An outdoor 12 kV insulator has a 26 mm glass-fibre rod crimped into two steel ends, 203 mm apart over their outer faces. Each end has a 36 mm socket whose mouth lies 44 mm from its outer face; bolts and screws beside the sockets reach up to 23 mm from those faces and need room for a spanner. Design the weatherproof cover, 6,000 a year. It must keep water from the rod, leave at least 120 mm between bare metal ends, and give at least 372 mm of creepage in polluted air. It gets knocked about in trucks.

Silicone sheds water, and it bends where porcelain would chip. It is injected round the crimped core, which is primed first so that the rubber bonds to rod and steel. Water could enter only where the rubber ends on each socket, so the bond must be sound there.

The cover is 3 mm thick on the rod and swells to a 39 mm collar that laps 15 mm over each socket. It starts 29 mm from each end face, clear of the bolts, and leaves 145 mm between bare metal.

That length alone is far short of 372 mm, so five sheds lengthen the path: three of 127 mm and two of 102 mm. Out and back, their faces measure about 3 × 95 + 2 × 70 = 425 mm. Their roots leave 145 − 5 × 6 = 115 mm of the plain length, for about 540 mm in all. Large and small alternate at a 24 mm pitch, so water dripping from one large rim does not easily bridge to the next. Each shed tapers from 6 mm at the root to 2.5 mm at the rim, which lets it leave the mould. The mould parts through the axis and leaves a seam 0.3 mm high.

The model, in build123d:

```python
"""Housing."""

from build123d import *

M8_FLANGE_FIT = 8.4
M10_FIT = 10.5
POST_H = 203
FLANGE_D, FLANGE_T, BOLT_CIRCLE = 76, 13, 57.2  # 2 1/4 inch insulator bolt circle
SOCKET_D, SOCKET_H, SOCKET_R = 36, 44, 1.2
CRIMP_AF, CRIMP_FROM, CRIMP_DIES = 35, 17, 8
ROD_D, ROD_SEAT, ROD_LEAD = 26, 13, 0.8
SHEATH_D, COLLAR_D, COLLAR_FROM, COLLAR_TO = 32, 39, 29, 46
SHED_D = (127, 102, 127, 102, 127)
SHED_FIRST, SHED_PITCH, SHED_RIM, SHED_ROOT = 51, 24, 2.5, 6  # 540 mm of creepage
SEAM_W, SEAM_H = 0.6, 0.3  # the mould's parting line


def rounded(corners):
    """A face through corners (x, y) or (x, y, radius)."""
    with BuildSketch() as face:
        Polygon(*[corner[:2] for corner in corners], align=None)
        for x, y, *radius in corners:
            if radius:
                fillet(face.vertices().sort_by_distance((x, y, 0))[0], radius[0])
    return face.sketch


FLANGE_HOLES = {(side * BOLT_CIRCLE / 2, 0): M8_FLANGE_FIT for side in (-1, 1)} | {(0, side * BOLT_CIRCLE / 2): M10_FIT for side in (-1, 1)}


def make_end_fitting(bore=ROD_D, crimped=True, drilled=True):
    """One pair of holes takes M8 screws, the other M10 bolts."""
    with BuildPart() as fitting:
        with BuildSketch(Plane.XZ):
            add(rounded([(0, 0), (FLANGE_D / 2, 0), (FLANGE_D / 2, FLANGE_T, 1), (SOCKET_D / 2, FLANGE_T, SOCKET_R), (SOCKET_D / 2, SOCKET_H),
                         (bore / 2 + ROD_LEAD, SOCKET_H), (bore / 2, SOCKET_H - ROD_LEAD), (bore / 2, ROD_SEAT), (0, ROD_SEAT)]))
        revolve(axis=Axis.Z)
        if drilled:
            for at, d in FLANGE_HOLES.items():
                with Locations(at):
                    Hole(d / 2)
        if crimped:  # the flats that the dies leave
            with BuildSketch(Plane.XY.offset(CRIMP_FROM)):
                Circle(SOCKET_D)
                RegularPolygon(CRIMP_AF / 2, CRIMP_DIES, major_radius=False, mode=Mode.SUBTRACT)
            extrude(amount=SOCKET_H, mode=Mode.SUBTRACT)
    return fitting.part


FITTING_PLACES = [Location(), Location((0, 0, POST_H), (180, 0, 0))]

sheath, collar = SHEATH_D / 2, COLLAR_D / 2
foot = [(0, COLLAR_FROM), (collar, COLLAR_FROM, 0.5), (collar, COLLAR_TO, 1), (sheath, COLLAR_TO + 1, 0.5)]
sheds = []
for k, d in enumerate(SHED_D):
    z = SHED_FIRST + k * SHED_PITCH
    sheds += [(sheath, z, 2), (d / 2, z, 1), (d / 2, z + SHED_RIM, 1), (sheath, z + SHED_ROOT, 2)]
outline = rounded(foot + sheds + [(r, POST_H - z, *rest) for r, z, *rest in reversed(foot)])
with BuildPart() as housing:
    with BuildSketch(Plane.XZ):
        add(outline)
    revolve(axis=Axis.Z)
    with BuildSketch(Plane.XZ):
        add(offset(outline, SEAM_H, mode=Mode.PRIVATE))
        mirror(about=Plane.YZ)
    extrude(amount=SEAM_W / 2, both=True)
    Hole(ROD_D / 2)
    with Locations(FITTING_PLACES):
        add(make_end_fitting(), mode=Mode.SUBTRACT)

result = housing.part
```
